A 0.39 kg battery, 108 x 74 x 23 mm, lies in a bay 6 mm deep in a mobile robot's belly and must be held down. On its centre line, 45 mm to either side of its middle across the 74 mm, stands a 12 mm pillar with an M3 thread, whose top is 2 mm above the battery. A self-adhesive foam pad, 15 x 20 x 3 mm, goes between battery and holder and should be squeezed to 2 mm. Knocks of 5 g must not free the battery, which is about 20 N upward at its middle. The room is dry, a technician removes the holder with a hand key, and ten are made a year.

A flat bar from pillar to pillar does the job, and its underside sets the squeeze by itself: the pillars stand 2 mm over the battery, so the 3 mm pad gives up a third.

What settles the thickness is bending. A knock reaches the bar through the pad, which is squeezed harder and can't go slack, but the battery rises by the bar's bend and by what the pad still gives, 2 mm at most. With PA12 at 1,700 MPa, 20 N in the middle of the 90 mm span bends an 18 x 6 mm bar by 0.55 mm, so the battery rises less than 2.6 mm and stays 3.4 mm deep in its bay. A 4 mm bar would bend 1.9 mm and could leave it only 2.1 mm deep. Stress is no issue at 4 MPa.

The ends are round about the screws, which makes the bar 108 mm long. The screw heads are sunk 2 mm and bear on 4 mm of nylon, so M3x8 screws reach 4 mm into the threads. It is laser-sintered; ten flat bars a year need no tool.

The model, in build123d:

```python
"""Battery clamp."""

from functools import cache
from build123d import *

M3_CLEAR = 3.3
M3_HEAD = 6.1
CLAMP_SPAN = 90
CLAMP_W = 18
CLAMP_T = 6
CLAMP_GRIP = 4
CUT = Mode.SUBTRACT
STANDING = (Align.CENTER, Align.CENTER, Align.MIN)
Z = Vector(0, 0, 1)


def both(half, middle=0):
    return (middle - half, middle + half)


def posts(spots, way, d, length, mode=Mode.ADD):
    with Locations(*[Plane(spot, z_dir=way) for spot in spots]):
        Cylinder(d / 2, length, align=STANDING, mode=mode)


def holes(spots, way, d, depth, lead=0):
    posts(spots, way, d, depth, CUT)
    if lead:
        with Locations(*[Plane(spot, z_dir=way) for spot in spots]):
            Cone(d / 2 + lead, d / 2, lead, align=STANDING, mode=CUT)


def screw_holes(seats, way, clear, grip, head, room):
    """Clearance holes that run along way from the seats of the heads, and counterbores back from there."""
    holes(seats, way, clear, grip)
    holes(seats, -way, head, room)


@cache
def make_battery_clamp():
    # A bar that squeezes a foam pad by a third onto the battery
    with BuildPart() as clamp:
        with BuildSketch():
            SlotCenterToCenter(CLAMP_SPAN, CLAMP_W, rotation=90)
        extrude(amount=CLAMP_T)
        screw_holes([(0, y, CLAMP_GRIP) for y in both(CLAMP_SPAN / 2)], -Z, M3_CLEAR, CLAMP_GRIP, M3_HEAD, CLAMP_T)
    return clamp.part


result = make_battery_clamp()
```
